Where a robot's arm turns round a fixed ring, belt dust must not fall out. The collar stands on the arm's lower lid, inside the arm, and makes the way out narrow and crooked.

Datum: the lid's upper face and the joint's axis.
- The fixed ring is 148 mm across up to 0.5 mm below the datum, and 144 from there up. The arm turns round it by 78 degrees each way, at 180 degrees/s, without contact.
- The lid is 3 mm thick, with a 149 mm hole. It has three countersunk M3 x 8 screws from below, at radius 78.5, at 60, 180 and 300 degrees.
- The belt's lower edge runs 15 mm above the datum. During assembly the slack belt rests on the collar.
- Two bosses of the arm, 9 mm across, stand at radius 81.5, at ±120 degrees. They run into the arm's wall, at radius 85, on 10 mm fillets.
- 100 a year.

The seal works by shape alone. A bore of 145 mm leaves 0.5 mm round the ring's upper part and reaches in over its wider foot, again with 0.5 mm. Dust has to turn two corners, and nothing rubs.

The collar is 13 mm high and ends 2 mm under the running belt. At 163 mm outside it leaves 3.5 mm to the arm's wall. Its 9 mm thickness takes the M3 threads, 6 mm deep from below, and gives the slack belt a ledge to lie on. Both inner edges are chamfered.

Two round notches of 12 mm clear the bosses by 1.5 mm and their fillets by about 0.3 mm, and leave 3 mm of wall.

It is turned from aluminium tube in two chuckings, so little metal is wasted, then notched and tapped on the mill and anodised.

The part in build123d (millimetres):

```python
"""Shoulder collar."""

import functools
import math
from collections import namedtuple
from build123d import *

def ring(radius, count, start=0.0, x=0.0, y=0.0):
    """Points evenly spaced on a circle."""
    return [(x + radius * math.cos(a := math.radians(start + 360 * k / count)), y + radius * math.sin(a)) for k in range(count)]


def polar(radius, angle):
    return ring(radius, 1, angle)[0]


LINK = 280
PITCH = {2.5: 0.45, 3: 0.5, 4: 0.7, 5: 0.8, 6: 1.0, 8: 1.25}  # ISO metric coarse
LEAD_IN = 0.5
Teeth = namedtuple("Teeth", "pitch back height tip cord module count")
AT10 = functools.partial(Teeth, 10, 2, 2.5, 5, 0.91, 3)
TURNTABLE_TOP = 521
LINK_GAP = 2
SHOULDER_R = 89
ELBOW_R = 67
LOWER_Z = TURNTABLE_TOP + LINK_GAP
LID_T = 3
LID_SCREW_IN = 7.5
WALL_SCREWS = {SHOULDER_R: (0.22, 0.53, 0.655, 0.7), ELBOW_R: (0.22, 0.38, 0.81, 0.855)}  # along the lower and the upper link: three pairs for the lids, one for the guard
LOWER_TEETH = (AT10(44), AT10(22))
LOWER_BELT_W = 32
LOWER_BELT_Z = 557
LOWER_EDGE = LOWER_BELT_Z - LOWER_BELT_W / 2
COLLAR_GAP = 2
LABYRINTH = 0.5
TOP, BOTTOM = (Align.CENTER, Align.CENTER, Align.MAX), (Align.CENTER, Align.CENTER, Align.MIN)


def down(points, z=0.0):
    return [Pos(x, y, z) * Rot(180, 0, 0) for x, y in points]


def drill(places, d, depth):
    with Locations(*places):
        Cylinder(d / 2, depth, align=TOP, mode=Mode.SUBTRACT)


def tap(places, m, depth, under=3):
    """A blind thread, drilled so many pitches deeper."""
    drill(places, m, depth)
    drill(places, round(m - PITCH[m] + 0.01, 1) if m > 2.5 else 2.05, depth + under * PITCH[m])


def rod(d, z0, z1, at=(0, 0), mode=Mode.ADD):
    with Locations((*at, z0)):
        Cylinder(d / 2, z1 - z0, align=BOTTOM, mode=mode)


def turned(*corners):
    """Revolves an outline of (diameter, z) about z; a third number chamfers that corner."""
    points = []
    for k, (d, z, *edge) in enumerate(corners):
        here = Vector(d / 2, z)
        neighbours = [Vector(c[0] / 2, c[1]) for c in (corners[k - 1], corners[(k + 1) % len(corners)])]
        points += [here + (n - here).normalized() * edge[0] for n in neighbours] if edge else [here]
    with BuildSketch(Plane.XZ) as sketch:
        Polygon(*points, align=None)
    revolve(sketch.sketch, axis=Axis.Z)


def pitch_r(teeth):
    return teeth.count * teeth.pitch / math.pi / 2


def tip_d(teeth):
    return round(2 * (pitch_r(teeth) - teeth.cord), 2)


def flange_d(teeth):
    """A little more than over the belt's back."""
    return math.ceil(tip_d(teeth) + 2 * teeth.back) + 1


def skirt_d(teeth):
    return flange_d(teeth) + 4


def along_walls(r0, *parts):
    """Screws in both straight walls of a link, at these parts of their length."""
    a = math.degrees(math.acos((r0 - ELBOW_R) / LINK))
    near, far = Vector(*polar(r0 - LID_SCREW_IN, a)), Vector(LINK, 0) + Vector(*polar(ELBOW_R - LID_SCREW_IN, a))
    return [(p.X, s * p.Y) for p in (near + (far - near) * f for f in parts) for s in (-1, 1)]


def lid_screws(r0):
    return [*(polar(r0 - LID_SCREW_IN, a) for a in (-120, 120)), *along_walls(r0, *WALL_SCREWS[r0][:3]), *(ring(ELBOW_R - LID_SCREW_IN, 1, a, LINK)[0] for a in (-25, 25))]


def collar_screws(teeth):
    return ring(skirt_d(teeth) / 2 + 4.5, 3, 60)


teeth = LOWER_TEETH[0]
height = LOWER_EDGE - COLLAR_GAP - LOWER_Z - LID_T
bosses = lid_screws(SHOULDER_R)[:2]

bore, d = flange_d(teeth) + 2 * LABYRINTH, skirt_d(teeth) + 15
with BuildPart() as part:
    turned((bore, 0, LEAD_IN), (d, 0), (d, height), (bore, height, LEAD_IN))
    tap(down(collar_screws(teeth)), 3, 6)
    for at in bosses:
        rod(12, 0, height, at, Mode.SUBTRACT)

result = part.part
```
